We need a holder that presents two countersunk M3 screws, 6 and 12 mm long with heads of 6.7 mm, to a two-finger gripper. It should stand them 60 mm apart, shank up and free to lift.

It sits on a 6.35 mm base plate. From the holder's middle, the plate has M4 threads at x ±60 and 4 mm dowels at x ±42, standing 6 mm proud, all on the centre line. The finger tips work down to 21.5 mm above the plate, and a hard stop catches them at 21.2. Their pads are 5 mm high and must hold at least 2 mm of the short screw's shank.

If the sideways axis moves while a screw is still seated, it can push with 50 N. Stay within 160 × 30 mm on the plate. Indoor use, ten a year.

The finger tips set the height. At 20 mm the block clears them by 1.5 mm in work and 1.2 mm on the hard stop. Seats 1.5 mm deep put the short screw's end at 24.5 mm, so the pads hold 3 mm of it. Its head ends at 20.4 mm, below the fingers.

The seats are 7.5 mm wide, which leaves 0.4 mm round the head, and a 0.3 mm chamfer leads it in.

I mill it from 6061: a 100 × 20 mm block with a 20 mm ear at each end. The ears are 5 mm thick, so an M4 × 10 screw puts 5 mm of thread in the plate and doesn't come through. Two blind holes of 4.02 mm slip over the dowels. These take the 50 N sideways push at 50 / (2 × 12.6) = 2 MPa, so position doesn't depend on the screws.

CAD program (CadQuery, mm):

```python
"""Fixture."""

import cadquery as cq

SIDES = (-1, 1)
CLEAR = {1.6: 1.8, 2: 2.2, 2.5: 2.7, 3: 3.4, 4: 4.5, 5: 5.5}
LEAD_IN = 0.3
EASY = 0.02
BASE_PIN, BASE_PIN_L = 4, 12  # the base plate's dowels: diameter and length
FIXTURE_PIN_X = 42
FIXTURE_L, FIXTURE_W, FIXTURE_H, EAR_L, EAR_H = 100, 20, 20, 20, 5
SEAT_X, SEAT_D, SEAT_DEPTH = 30, 7.5, 1.5
EAR_HOLES = [(i * (FIXTURE_L + EAR_L) / 2, 0) for i in SIDES]


def pin_hole(body, points, d, depth):
    """A blind reamed hole over its pilot."""
    return (
        body.faces("<Z").workplane(origin=(0, 0, 0))
        .pushPoints(points)
        .cskHole(d, d + 2 * LEAD_IN, 90, depth)
        .faces("<Z").workplane(origin=(0, 0, 0))
        .pushPoints(points)
        .hole(d - 0.2, depth + 0.6)
    )


def make_fixture():
    ears = cq.Workplane("XY").box(FIXTURE_L + 2 * EAR_L, FIXTURE_W, EAR_H, centered=(True, True, False))
    block = cq.Workplane("XY").box(FIXTURE_L, FIXTURE_W, FIXTURE_H, centered=(True, True, False))
    fixture = (
        ears.union(block)
        .faces("<Z").workplane(origin=(0, 0, 0))
        .pushPoints(EAR_HOLES)
        .hole(CLEAR[4])
        .faces(">Z").workplane(origin=(0, 0, 0))
        .pushPoints([(i * SEAT_X, 0) for i in SIDES])
        .hole(SEAT_D, SEAT_DEPTH)
        .faces(">Z").edges("%CIRCLE")
        .chamfer(LEAD_IN)
    )
    return pin_hole(fixture, [(i * FIXTURE_PIN_X, 0) for i in SIDES], BASE_PIN + EASY, BASE_PIN_L / 2 + 1)


result = make_fixture()
```
